A small servomotor turns one of the wrist shafts of a painting robot through a pair of spur gears. Design the gear on the motor. Distances are from the motor's mounting face, along its shaft.

- Motor shaft: 14 mm, with a shoulder at 5 mm and its end at 30 mm. It has a 5 × 5 × 20 key standing 2 mm proud.
- Mating wheel: 46 teeth, module 2, 20° pressure angle, on a shaft 68 mm away. Its teeth lie from 35 to 45 mm.
- The motor goes in with the gear already on it, through a 50 mm hole.
- Torque: 1.27 N m steady, 3.8 N m peak, in both directions.
- Speed: up to 6,300 rpm, in fluid grease.
- Yearly need: 200.

The 68 mm centre distance and the wheel's 46 teeth leave 22 teeth for this gear. Its tips are 48 mm across, so it passes the 50 mm hole with 1 mm all round.

The wheel lies beyond the end of the motor shaft. A hub 28 mm across therefore runs from the shoulder and carries the teeth forward; the gear is 41 mm long in all. The teeth are 12 mm wide, overlapping the wheel by 1 mm at each side, so small axial errors do not shorten the contact.

At peak the tooth force is only 3.8/0.022 = 173 N, but the teeth run at 14.5 m/s. I use 42CrMo4 bar, already hardened and tempered. It is turned, the bore is ground, and the teeth are hobbed last, true to the bore and with no quench to distort them.

A keyway runs the full length and leaves 4.7 mm of hub above it. An M4 set screw, 90° from the key, holds the gear on the shaft.

The model, in CadQuery:

```python
"""Long pinion.

z = 0 is the end on the shaft's shoulder, 5 mm from the motor's mounting face; z runs toward the teeth.
SIDE_SEAT and OUTER_WHEEL_AT count along the robot's forearm: the motor's mounting face, and the end of the wheel that is farther from it.
"""

import math
import cadquery as cq

LEAD_IN = 0.5
MOTOR_SHAFT = 14
MOTOR_KEY = (5, 5, 20, 3)  # DIN 6885: width, height, length, depth in the shaft
SHAFT_SHOULDER = 5
WRIST_MODULE = 2
WRIST_PINION_TEETH = 22
BACKLASH = 0.1
SIDE_SEAT = 1255
OUTER_WHEEL_AT = 1200
WRIST_WHEEL_LENGTH = 20
WRIST_FACE = 10
C = LEAD_IN


def polar(r, angle):
    return r * math.cos(math.radians(angle)), r * math.sin(math.radians(angle))


def involute(module, teeth, r):
    """Half the angle that a 20 degree tooth takes up at radius r."""
    pressure, pitch_r = math.radians(20), module * teeth / 2
    roll = math.acos(min(1, pitch_r * math.cos(pressure) / r))
    return math.degrees((math.pi * module / 2 - BACKLASH) / (2 * pitch_r) + math.tan(pressure) - pressure - math.tan(roll) + roll)


def tooth_gaps(module, teeth, length):
    """The gaps of a spur gear; a tooth stands on the x axis."""
    pitch_r, half = module * teeth / 2, 180 / teeth
    root, tip = pitch_r - 1.25 * module, pitch_r + 1.2 * module
    start = pitch_r * math.cos(math.radians(20))
    low, high = [
        [polar(r, half + s * (half - involute(module, teeth, r))) for r in (root, start, pitch_r, tip)]
        for s in (-1, 1)
    ]
    gap = (
        cq.Workplane("XY")
        .moveTo(*low[0])
        .lineTo(*low[1])
        .threePointArc(low[2], low[3])
        .lineTo(*high[3])
        .threePointArc(high[2], high[1])
        .lineTo(*high[0])
        .close()
        .extrude(length)
        .val()
    )
    return cq.Workplane("XY").polarArray(0, 0, 360, teeth).eachpoint(lambda loc: gap.moved(loc))


# The hub reaches from the motor shaft's shoulder to the wheel.
tip = WRIST_MODULE * (WRIST_PINION_TEETH + 2) / 2
length = SIDE_SEAT - SHAFT_SHOULDER - OUTER_WHEEL_AT - WRIST_WHEEL_LENGTH + WRIST_FACE + 1
hub_length = length - WRIST_FACE - 2
bore_r = MOTOR_SHAFT / 2

# A half section with its chamfers worked in.
section = [
    (14 - C, 0),
    (14, C),
    (14, hub_length),
    (tip, hub_length),
    (tip, length),
    (bore_r + C, length),
    (bore_r, length - C),
    (bore_r, C),
    (bore_r + C, 0),
]
pinion = cq.Workplane("XZ").polyline(section).close().revolve(360, (0, 0, 0), (0, 1, 0))

keyway_reach = bore_r + MOTOR_KEY[1] - MOTOR_KEY[3] + 0.3
hub_keyway = cq.Workplane("XY").box(keyway_reach, MOTOR_KEY[0], length, centered=(False, True, False))
pinion_screw = cq.Workplane("XZ", origin=(0, 14, 4)).circle(4 / 2).extrude(8)

result = (
    pinion
    .cut(hub_keyway)
    .cut(tooth_gaps(WRIST_MODULE, WRIST_PINION_TEETH, length))
    .cut(pinion_screw)
)
```
